This bracket carries the right half of a valve cabinet behind a 150 mm square beam. The cabinet weighs about 15 kg, and a matching bracket on the left takes the other half. Datum: the beam's rear end, at mid-height of its right side.

Cabinet: its back stands upright, 30 mm behind the beam's end. Its two fixing points lie 28 mm out from the beam's side, one 125 mm above mid-height and one 50 below.

Beam: three M6 screws pass through its side into a block inside. They sit 15 and 52 mm forward at 55 mm up, and 15 mm forward at 55 mm down.

Keep clear of a 12 mm upright bolt, centred 78 mm forward and 9 mm out, and of a clamp plate that overhangs the side from 60 mm forward, 115 to 140 mm up.

Indoor use, on an arm that is swung by hand. Yearly need: 150.

Two faces at right angles, one on the beam and one on the cabinet, make this a folded angle. I laser-cut it from 4 mm S235, bend it once and zinc-plate it.

The bracket is 217 mm tall, from the beam's lower edge to 17 mm above the upper cabinet screw. The wing behind the cabinet is 43 mm wide. The beam's flange runs 98 mm forward from the cabinet's back and ends 4 mm short of the upright bolt.

Above the beam the flange would run into the clamp plate, so it is cut away there. A strip is left in front of the wing that widens downwards from 26 to 60 mm and stiffens the fold up to the top screw.

The load is small: 74 N about 90 mm behind the wing pulls on the upper screw with some 40 N. The cabinet's holes are 7.5 mm for M6, so that two brackets on a welded beam still line up with it.

The part in OpenSCAD (millimetres):

```openscad
// Right cabinet bracket.

$fn = 96;

CLEAR_6 = 6.6;
BEAM = 150;
HALF = BEAM / 2;
BRACKET_T = 4;
BRACKET_TOP = 142;
BRACKET_FRONT = -102;
BRACKET_WING = 118;
BRACKET_SCREWS = [[-155, 55], [-118, 55], [-155, -55]];
CABINET_X = -200;
CABINET_Z = 10;
CABINET_SCREWS = [for (y = [-60, 115]) [103, y]];

front = BRACKET_FRONT - CABINET_X;
wing = BRACKET_WING - HALF;
eps = 0.01;

// A quadrant from (inset, inset) with its corner rounded.
module quadrant(inset, radius) {
    translate([inset + radius, inset + radius])
        offset(r = radius)
            square([front, wing]);
}

// The section of a folded sheet: radius is the inner one.
module folded(t, radius) {
    intersection() {
        square([front, wing]);
        difference() {
            quadrant(0, radius + t);
            quadrant(t, radius);
        }
    }
}

// The sloping cut above the beam, run out past the top and the front.
module relief() {
    slope = [26 - 60, BRACKET_TOP - (HALF - 3)];
    corner = [60, HALF - 3];
    far = corner + 1.5 * slope;
    offset(r = 8) offset(delta = -8)
        polygon([far, corner, [front + 20, corner[1]], [front + 20, far[1]]]);
}

// x = 0 on the cabinet's back, y = 0 on the beam's side.
module left_cabinet_bracket() {
    difference() {
        translate([0, 0, -HALF])
            linear_extrude(HALF + BRACKET_TOP)
                folded(BRACKET_T, BRACKET_T);

        rotate([90, 0, 0])
            linear_extrude(2 * wing + 2 * eps, center = true)
                relief();

        for (p = BRACKET_SCREWS)
            translate([p[0] - CABINET_X, -eps, p[1]])
                rotate([-90, 0, 0])
                    cylinder(d = CLEAR_6, h = BRACKET_T + 2 * eps);

        for (p = CABINET_SCREWS)
            translate([-eps, p[0] - HALF, p[1] + CABINET_Z])
                rotate([0, 90, 0])
                    cylinder(d = 7.5, h = BRACKET_T + 2 * eps);
    }
}

mirror([0, 1, 0])
    left_cabinet_bracket();
```
